An 8 t rail cart is lifted empty by four points, two in each end, and we need 160 of these a year. Measure x outward from the outer face of the upright rim web and y up from the underside of the deck plate. The web reaches from y = 0 down to -180, the deck is 12 thick and its edge is at x = 122.5, and a weld fills the corner between them. A 6.5 t bow shackle (pin 25, bow 22, jaw 36) must hang upright past the deck's edge under a spreader. If only two points carry, each takes 39 kN straight up. A recess liner 250 wide, with its floor at y = -176, is fitted afterwards, and nothing may pass x = 200, where the buffers must strike first.

The pull is upright but outside the deck, so the lug is a bracket as much as an eye. I laser cut it from 25 mm S355, which fits the 36 jaw, and weld it to both web and deck.

The 32 hole sits at x = 137.5, y = -43. That is 15 beyond the deck's edge, so the 22 bow passes it with 4 to spare. A nose of radius 33 leaves 17 round the hole: 39 kN over 2 x 17 x 25 is 46 MPa in shear. The nose ends at x = 170.5.

At the web the lug is 148 high. There 39 kN x 137.5 mm gives 59 MPa even if the deck's weld took nothing. The underside runs back at 30 degrees from the vertical to a heel at y = -158, which leaves 18 over the liner's floor for the fillet. The inner top corner is cut off by 10 to clear the weld between web and deck.

CAD program (build123d, mm):

```python
"""Lifting lug. x runs outward from the rim web, y up from the underside of the deck. It is welded to both, with fillets of 8 on either side, before its pocket goes in."""

import math
from build123d import *

DECK_TOP = 650
DECK_T = 12
UNDER = DECK_TOP - DECK_T
HATCH_TOP = 438
LUG_T, LUG_HOLE, LUG_R, LUG_Y, LUG_Z = 25, 32, 33, 1765, 595  # for 6.5 t shackles, which hang upright from a spreader; the nose is 46 behind the buffers' faces
LUG_LEAN, LUG_HEEL = 30, 22  # the heel leaves room for its fillet over the pocket's floor
BAY, WEB_T, FLANGE_PLATE = 540, 15, 20  # pitch of the cross girders
WEB_LOW = HATCH_TOP + FLANGE_PLATE
WEB_H = UNDER - WEB_LOW
END_Y = 3 * BAY
SNIPE = 20
CUT = Mode.SUBTRACT
POCKET_BACK = END_Y + WEB_T / 2

eye, low, lean = (LUG_Y - POCKET_BACK, LUG_Z - UNDER), LUG_HEEL - WEB_H, math.tan(math.radians(LUG_LEAN))
with BuildPart() as lug:
    with BuildSketch():
        with BuildLine():
            nose = CenterArc(eye, LUG_R, -LUG_LEAN, 90)
            under, over = nose @ 0, nose @ 1
            Polyline(over, (over.X + over.Y / lean, 0), (SNIPE / 2, 0), (0, -SNIPE / 2), (0, low), (under.X + (low - under.Y) * lean, low), under)
        make_face()
        with Locations(eye):
            Circle(LUG_HOLE / 2, mode=CUT)
    extrude(amount=LUG_T / 2, both=True)

result = lug.part
```
